- Closes the outer end of a bearing bore in a robot's wrist: grease stays in, dust stays out.
- The bore is 67.96 mm across in cast aluminium, with a 0.8 mm lead-in at its mouth.
- Measured inward from the mouth, the pin's head starts at 33 mm and the bearing at 43 mm. Nothing else is in the way.
- No load but knocks and washing down. The joint is greased for life and rarely opened.
- It should look finished from outside and have nothing that catches on bags.
- 400 a year, two to a robot.

A joint that is hardly ever opened needs no screws or thread. I make a plain cup that is pressed in until its face is flush, so nothing stands out to catch a bag.

It is turned from C45 bar, 68.05 mm across, which gives 0.09 mm of interference in the bore. The skirt is 10 mm long, enough to guide it in square, and stays 23 mm clear of the pin's head. Face and skirt are both about 3 mm thick: stiff enough for knocks, and thin enough to drill. To open the joint, the cap is drilled, pulled and replaced by a new one. Small chamfers on the outer edges lead it into the bore. At 400 a year a lathe makes it without a press tool.

The part in CadQuery (millimetres):

```python
"""Wrist cap."""

import cadquery as cq

PRESS = 0.09  # interference of a pressed cap or tube
GRIP = 0.04
LEAD = 0.8  # lead-in of bores and shafts
TAPER_40 = (40, 68, 19)  # 32008: bore, outside, width
SEAT_40 = TAPER_40[1] - GRIP


def cap(d, depth, skirt):
    """A cup that is pressed into a bore, its face at z = 0."""
    return (
        cq.Workplane("XY")
        .circle((d + PRESS) / 2)
        .extrude(-depth)
        .faces("<Z")
        .workplane(origin=(0, 0, 0))
        .circle(d / 2 - skirt)
        .cutBlind(-(depth - 3))
        .faces("<Z or >Z")
        .edges()
        .chamfer(LEAD)
    )


WRIST_CAP = cap(SEAT_40, 10, 3)

result = WRIST_CAP
```
